This rod carries a fork with two spray nozzles under an aircraft's arm. Measured up from its lower end, it stands in the fork's 37 mm deep socket, which tapers from 16.8 mm at the mouth to 16.06 mm at the floor. A 2.9 mm tapping screw crosses it at 28 mm. Its upper end goes into a rubber link of 15 mm bore, which reaches down to 89 mm; there a second 2.9 mm screw crosses at 97 mm. The spigot above ends at 111 mm and must stay clear, so that the link can bend. A knock of 30 N can strike the nozzle tips, 125 mm below the rod's lower end. Fertiliser and pesticide mist wet it daily.

The socket and the rubber link both call for 16 mm outside, which leaves wall, material and upper end to choose. The knock bends the rod most at the upper screw: 30 N × 222 mm = 6.7 N m. A 1.5 mm wall, less the screw holes, has a section modulus of about 180 mm³ there, so the stress is 37 MPa. 6061-T6 tube carries that easily, and the rod weighs about 19 g.

I saw it to 105 mm. That leaves 6 mm free below the spigot and still puts 16 mm of rod inside the rubber.

The two cross holes are 2.4 mm and go through both walls, so the tapping screws cut their threads in the aluminium. Tumbling takes the burrs off the ends before they can cut the rubber. The piece is anodised all over against the chemicals.

CAD program (build123d, mm):

```python
"""Spray rod. z points up, and the rod's lower end lies at z = -140."""

import math
from build123d import *

CUT = Mode.SUBTRACT
ROD_D = 16
ROD_WALL = 1.5
ROD_Z = (-140, -35)
BOOT_SCREWS = (-21, -43)
FORK_SCREW = -112


def tan(degrees):
    return math.tan(math.radians(degrees))


def oblong(x0, x1, y0, y1):
    return [(x0, y0), (x1, y0), (x1, y1), (x0, y1)]


def peg(at, way, d, length, draft=0.0):
    """A boss, pin or hole that starts with diameter d and narrows by its draft."""
    place = Plane(at, z_dir=way)
    return Solid.make_cone(d / 2, d / 2 - length * tan(draft), length, place) if draft else Solid.make_cylinder(d / 2, length, place)


def turned(profile, on=Plane.XY):
    """A profile of (radius, height), revolved."""
    with BuildPart() as body:
        with BuildSketch(Plane.XZ):
            Polygon(*profile, align=None)
        revolve(axis=Axis.Z)
    return body.part.moved(on.location)


def tube(d, wall, z0, z1):
    return turned(oblong(d / 2 - wall, d / 2, z0, z1))


with BuildPart() as rod:
    add(tube(ROD_D, ROD_WALL, *ROD_Z))
    add([peg((0, -10, z), (0, 1, 0), 2.4, 20) for z in (BOOT_SCREWS[1], FORK_SCREW)], mode=CUT)

result = rod.part
```
